Background: a robot's track gearbox has two spur stages. This is the large wheel of the first stage, on the intermediate shaft.

- Driven by a 16-tooth pinion, module 1, 20°, 18 mm wide, at 64 mm centre distance. Its teeth stand 3 to 21 mm from the bearing's face.
- Shaft seat 22 mm in diameter, with a parallel key 6 × 6 × 18.
- It fills 22 mm between a ball bearing and the end of the shaft's own pinion, 33 mm across its tips. It may touch only the bearing's inner ring, 28.6 mm outside.
- The output shaft passes parallel, 72 mm away. It is 26 mm thick for the first 20.6 mm from the bearing's face, then 32 mm.
- Torque on this wheel: 21 N m continuous, 53 N m peak, in both directions.
- Grease-packed, closed case.
- 60 a year.

Centre distance and pinion fix the count: 2 × 64 − 16 = 112 teeth, a reduction of 7. At peak the teeth carry 53 / 0.056 = 950 N. Over 16 mm of face that is 59 N per mm, which calls for hardened flanks at this small module. So the wheel is turned, broached and hobbed from 16MnCr5, case-hardened, and ground in the bore.

The output shaft sets the tightest limit. The tips reach 57 mm, which leaves 72 − 57 − 13 = 2 mm beside its thin part. The teeth therefore run from 4 to 20 mm from the bearing face and end before the shaft thickens. The pinion is 2 mm wider, so small axial errors don't matter.

The hub is 36 mm across, but its last millimetre steps down to 28.4 so that it meets only the inner ring. A plain keyway would all but cut through this step: its corners reach 14.12 mm from the axis, which would leave 0.08 mm of steel there and 0.4 mm over the middle, and so thin a hardened bridge would break off into the gears. Before hardening, the keyway is therefore milled open outward through the step, 6 mm wide and 1 mm long; the 18 mm key stops short of it. Six 20 mm holes in the web save about 0.24 kg.

CAD program (build123d, mm):

```python
"""Lay wheel."""

import math
from build123d import *

KEYWAYS = {6: (3.5, 2.8), 8: (4, 3.3), 10: (5, 3.3)}  # DIN 6885, by width: depth in the shaft, in the hub
SIDES = (-1, 1)  # right, left
UP = (0, 0, 1)


def polar(r, angle):
    return r * math.cos(math.radians(angle)), r * math.sin(math.radians(angle))


def ring(r, count, start=0):
    return [polar(r, start + 360 * k / count) for k in range(count)]


FIRST = (1, 16, 112)
BACKLASH = 0.12
LAY_HOLES = ring(36, 6, 30)
LAY_KEY = (6, 6, 18, 22, 25)


def outline(points, plane=Plane.XY):
    """A sketch through corners (u, v); a third number rounds the corner, or chamfers it if negative."""
    corners = []
    for a, p, b in zip(points[-1:] + points[:-1], points, points[1:] + points[:1]):
        here, size = Vector(*p[:2]), p[2] if len(p) > 2 else 0
        u, v = (Vector(*a[:2]) - here).normalized(), (Vector(*b[:2]) - here).normalized()
        half = math.radians(u.get_angle(v)) / 2
        back = size / math.tan(half) if size > 0 else -size
        crest = here + (u + v).normalized() * size * (1 / math.sin(half) - 1) if size > 0 else None
        corners.append((here + u * back, crest, here + v * back))
    with BuildSketch(plane) as sketch:
        with BuildLine():
            for (start, crest, end), following in zip(corners, corners[1:] + corners[:1]):
                if crest is not None:
                    ThreePointArc(start, crest, end)
                for p, q in ((start, start if crest is not None else end), (end, following[0])):
                    if (p - q).length > 1e-6:
                        Line(p, q)
        make_face()
    return sketch.sketch


def section(points):
    """Half the section of a round piece, as (radius, height)."""
    return outline(points, Plane.XZ)


def oblong(u0, u1, v0, v1, r=0):
    return [(u0, v0, r), (u1, v0, r), (u1, v1, r), (u0, v1, r)]


def teeth(module, count, shift=0, backlash=BACKLASH, plane=Plane.XY, addendum=1):
    """An involute gear, 20 degrees, with a tooth on the x axis."""
    angle, pitch = math.radians(20), module * count / 2
    base, tip, root = pitch * math.cos(angle), pitch + module * (addendum + shift), pitch - module * (1.25 - shift)
    involute = lambda a: math.tan(a) - a
    half = lambda r: math.degrees((module * (math.pi / 2 + 2 * shift * math.tan(angle)) - backlash) / (2 * pitch) + involute(angle) - involute(math.acos(min(base / r, 1))))
    low = max(base, root)
    with BuildSketch(plane) as sketch:
        with BuildLine():
            for way in [360 * k / count for k in range(count)]:
                for s in SIDES:
                    ThreePointArc(*[polar(r, way + s * half(r)) for r in (low, (low + tip) / 2, tip)])
                    if root < low:
                        Line(polar(root, way + s * half(low)), polar(low, way + s * half(low)))
                ThreePointArc(*[polar(tip, way + s * half(tip)) for s in (-1, 0, 1)])
                Line(polar(root, way + half(low)), polar(root, way + 360 / count - half(low)))
        make_face()
    return sketch.sketch


def places(points, frame):
    frame = frame.location if isinstance(frame, Plane) else frame
    return [frame * Pos(*p) for p in points]


def drill(points, d, depth, frame=Plane.XY):
    """Holes that go down from the frame."""
    with Locations(*places(points, frame)):
        Cylinder(d / 2, depth, align=(Align.CENTER, Align.CENTER, Align.MAX), mode=Mode.SUBTRACT)


def block(x0, x1, y0, y1, z0, z1, r=0, mode=Mode.ADD):
    extrude(outline(oblong(x0, x1, y0, y1, r), Plane.XY.offset(z0)), z1 - z0, dir=UP, mode=mode)


def keyway_top(key):
    return key[3] / 2 + KEYWAYS[key[0]][1]


def keyway(key, z0, z1):
    block(0, keyway_top(key), -key[0] / 2, key[0] / 2, z0, z1, mode=Mode.SUBTRACT)


def level(z):
    return Plane.XY.offset(z)


with BuildPart() as part:
    extrude(teeth(FIRST[0], FIRST[2], 0, BACKLASH / 2, level(4)), 16)
    revolve(section([(0, 0), (14.2, 0), (14.2, 1), (18, 1), (18, 22), (0, 22)]), Axis.Z)
    revolve(section([(0, 0), (11.5, 0), (11, 0.5), (11, 21.5), (11.5, 22), (0, 22)]), Axis.Z, mode=Mode.SUBTRACT)
    keyway(LAY_KEY, 0, 22)
    block(0, 15, -LAY_KEY[0] / 2, LAY_KEY[0] / 2, 0, 1, mode=Mode.SUBTRACT)  # opens the keyway through the step, so that no thin bridge is left
    drill(LAY_HOLES, 20, 22, level(22))

result = part.part
```
